Lines on a truck's moving mast stage come down, turn round and go up again. They must be held at two stations without being cut or crushed. Positions are from each station's middle, in mm.

- Right station: cable of 7 at -28, hose of 16 at -13, hoses of 12 at +10 and +26.
- Left station: the same, without the 16 hose.
- All lines run upright, with their centres in one plane. A steel lug, 20 high, has its face 12 ahead of that plane and M6 threads at ±40.
- Another mast stage passes 25 behind the plane. Screw heads and washers take 7.6 of that.
- Each line may pull with about 100 N along its length.
- Lines must be replaceable one at a time.

Two stations on each truck, 300 trucks a year.

Two equal halves meet in the plane of the lines, so a line can be lifted out once two screws are out.

The front half must fill the 12 mm to the lug. Making the rear half equal leaves 25 - 12 - 7.6 = 5.4 mm to the passing stage. Each half is 96 mm long and 20 mm high, like the lug.

The half-round grooves are smaller in diameter than their lines, by 0.4 mm for the cable and 0.8 mm for the hoses, so closing the halves pinches each one. Acetal is smooth and softer than steel, and doesn't cut into a hose cover.

The hoses need the larger figure because their outside varies by about 0.4 mm either way. In a groove only 0.4 mm smaller, a thin one wouldn't be pinched at all and would slip under its 100 N. With 0.8 mm, the thinnest still gets a pinch of 0.4 mm.

Seen from the end, the grooves are just part of the outline. A 6 mm cutter mills them together with the edges from 20 mm sheet, which is too thick for a laser to cut square in acetal, and only the two 6.6 mm screw holes are drilled across. At least 4.1 mm remains between grooves.

The left station leaves the large groove empty. One shape therefore makes all four halves.

The part in build123d (millimetres):

```python
"""Hose clamp. Two of these pinch the hoses where they turn round on the inner stage."""

from build123d import *

SIDES = (-1, 1)
AHEAD = (1, 0, 0)
CLEAR = {3: 3.4, 4: 4.5, 5: 5.5, 6: 6.6, 8: 9, 10: 11, 12: 13.5, 16: 17.5}


def both(offset, centre=0):
    return (centre - offset, centre + offset)


SHEAVE_OUTER = 192
SHEAVE_CHEEK_T = 12
STACK_W = 36
HOSE_D = 12
CABLE_D = 7
LIFT_D = 16
TOP_BOSS_Y = SHEAVE_OUTER - STACK_W - SHEAVE_CHEEK_T
CROSS_BOSS_Y = 64
HOSE_AT = (14, 30)
CABLE_AT = 12
LIFT_AT = 27
CLAMP_Y = (TOP_BOSS_Y + CROSS_BOSS_Y) / 2
CLAMP = (12, 48, 20)
CLAMP_BOLTS = both(40)
PINCH = {CABLE_D: 0.4, HOSE_D: 0.8, LIFT_D: 0.8}  # a hose's outside varies by 0.4 either way


def frame(origin, z_dir, x_dir=None):
    return Location(Plane(origin, x_dir=x_dir or ((0, 1, 0) if abs(z_dir[0]) > 0.5 else (1, 0, 0)), z_dir=z_dir))


def span(u0, u1, v0, v1, radius=0, mode=Mode.ADD):
    with Locations(((u0 + u1) / 2, (v0 + v1) / 2)):
        if radius:
            RectangleRounded(abs(u1 - u0), abs(v1 - v0), radius, mode=mode)
        else:
            Rectangle(abs(u1 - u0), abs(v1 - v0), mode=mode)


def disc(u, v, d, mode=Mode.ADD):
    with Locations((u, v)):
        Circle(d / 2, mode=mode)


def boss(d, start, way, length, mode=Mode.ADD):
    with Locations(frame(start, way)):
        Cylinder(d / 2, length, align=(Align.CENTER, Align.CENTER, Align.MIN), mode=mode)


def bore(d, start, way, length):
    boss(d, start, way, length, Mode.SUBTRACT)


HOSE_LINES, CABLE_LINES = [(at, HOSE_D) for at in HOSE_AT], [(CABLE_AT, CABLE_D), (LIFT_AT, LIFT_D)]

with BuildPart() as part:
    with BuildSketch():
        span(0, CLAMP[0], *both(CLAMP[1]))
        for side, lines in zip(SIDES, (CABLE_LINES, HOSE_LINES)):
            for at, d in lines:
                disc(0, side * (TOP_BOSS_Y - at - CLAMP_Y), d - PINCH[d], Mode.SUBTRACT)
    extrude(amount=CLAMP[2])
    for y in CLAMP_BOLTS:
        bore(CLEAR[6], (0, y, CLAMP[2] / 2), AHEAD, CLAMP[0])

result = part.part
```
